A shaft ends at the front of a robot wrist, and its end needs a cover that also holds its bearings. Datum: the casting's front face, z outward.

A bearing sleeve lies on the face. Its flange is 94 mm across with its outer side at z = 3.5, and its bore is 37 mm. Two ball bearings of 37 mm outside diameter end at z = 2 inside it, and push outward with about 0.5 kN. Four M5 threads in the casting, on an 82 circle at 30, 150, 210 and 330° from the x axis, which runs parallel to the bend axis, hold sleeve and cover together. On the turning shaft a 28 mm washer and a screw head reach to z = 10.

The bend axis lies 48 mm behind the face, and a crossbar swings round it at a radius of 75 mm. Grease must stay in. One per wrist, so 40 a year.

The swinging crossbar gives this cap its step. A plain 94 mm disc tall enough to cover the screw head would reach √(63² + 47²) = 79 mm from the bend axis and be hit. So the rim is only 3.5 mm thick, which keeps its corner at 72 mm, and a 48 mm dome in the middle rises to z = 15, at 67 mm.

Inside, a 33 mm hollow ends at z = 11, 1 mm past the screw head. The 4 mm dome is closed, and flange sealant on both sides of the sleeve's flange closes the joints, so grease stays in.

A lip of 37 mm outside diameter and 1.5 mm length enters the sleeve's bore, centres the cap and holds the bearings' outer rings without touching the inner ones. Lip and joint face are turned in one chucking, because together they set the bearings' position. C45 bar suits 40 a year. Four clearance holes take the M5 screws.

The part in CadQuery (millimetres):

```python
"""Nose cap."""

import math
import cadquery as cq

CLEARANCE = {3: 3.4, 4: 4.5, 5: 5.5, 6: 6.6, 8: 9, 10: 11, 12: 13.5, 16: 17.5, 20: 22}
FIT = 0.04  # comes off each pilot and sliding shaft
NOSE_BOLTS = (5, 82, (30, 150, 210, 330))  # size, pcd, angles
NOSE_CAP = [(16.5, 2), (18.5 - FIT / 2, 2), (18.5 - FIT / 2, 3.5), (47, 3.5), (47, 7), (24, 7), (24, 15), (0, 15), (0, 11), (16.5, 11)]


def circle_of(pcd, angles):
    return [(pcd / 2 * math.cos(math.radians(angle)), pcd / 2 * math.sin(math.radians(angle))) for angle in angles]


size, pcd, angles = NOSE_BOLTS

part = (
    cq.Workplane("XZ")
    .polyline(NOSE_CAP)
    .close()
    .revolve(360, (0, 0), (0, 1))
    .faces("<Z")
    .edges()
    .chamfer(0.5)
    .faces(">Z")
    .edges()
    .chamfer(0.5)
    .edges(cq.selectors.RadiusNthSelector(-1))
    .chamfer(0.5)
)

screw_holes = (
    cq.Workplane("XY", origin=(0, 0, 7))
    .pushPoints(circle_of(pcd, angles))
    .circle(CLEARANCE[size] / 2)
    .extrude(-7)
)

result = part.cut(screw_holes)
```
